In each zone of a plasma table, an air flap opens beside the slag tray. A sloping shield must keep hot slag and small offcuts off the flap and send them into the tray.

The shield lies on two bracket edges that slope at 35 degrees. The datum is a point on that slope, midway between the brackets.

- Brackets: 4.76 thick, 456 apart between centres, bearing from 290 above the datum to 170 below it.
- Each has a tab 10 high and 30 long, from 240 to 210 above the datum.
- Slag falls from as far as 331 above the datum. The table's wall is at 402.
- The tray's rim starts 183 below the datum, and must be overlapped by at least 20, measured level.
- Least clear width between partitions, centred on the datum: 547.
- It is lifted off by hand at each cleaning: 15 kg at most.
- 600 a year.

Slag will slide off a plain sheet at 35 degrees, so the shield is a flat laser-cut S235 plate.

It runs from 365 above the datum to 220 below. The upper end passes the last falling slag by 34 mm and stays 37 off the wall, both along the slope. The lower end overlaps the tray's rim by (220 - 183) x cos 35° = 30 mm. At 536 wide it has over 5 mm on each side to lift past the partitions.

Two slots, 33 x 9.5 mm, drop over the tabs. They stop the shield sliding down, and their play lets it go on although the brackets are welded. It needs no screws, which slag would clog.

At 3.04 mm thick it weighs 7.5 kg. A 6.35 mm plate would last longer, but at 15.6 kg it breaks the limit.

CAD program (CadQuery, mm):

```python
"""Flap shield."""

import cadquery as cq

HEAVY = 4.76
SHEET = 3.04
SHIELD = (-365, 220)
SHIELD_WIDE = 536
SHIELD_TAB = (-240, -210)
BRACKET_Y = 228


def make_flap_shield():
    # sheds slag over the flap into the tray; it lifts off its brackets' tabs by hand
    shield = (
        cq.Workplane("XY")
        .moveTo(sum(SHIELD) / 2, 0)
        .rect(SHIELD[1] - SHIELD[0], SHIELD_WIDE)
        .extrude(SHEET)
        .edges("|Z")
        .fillet(5)
    )
    x0, x1 = SHIELD_TAB[0], SHIELD_TAB[1] + 3
    slots = (
        cq.Workplane("XY")
        .pushPoints([((x0 + x1) / 2, y) for y in (-BRACKET_Y, BRACKET_Y)])
        .rect(x1 - x0, 2 * HEAVY)
        .extrude(SHEET)
    )
    return shield.cut(slots)


result = make_flap_shield()
```
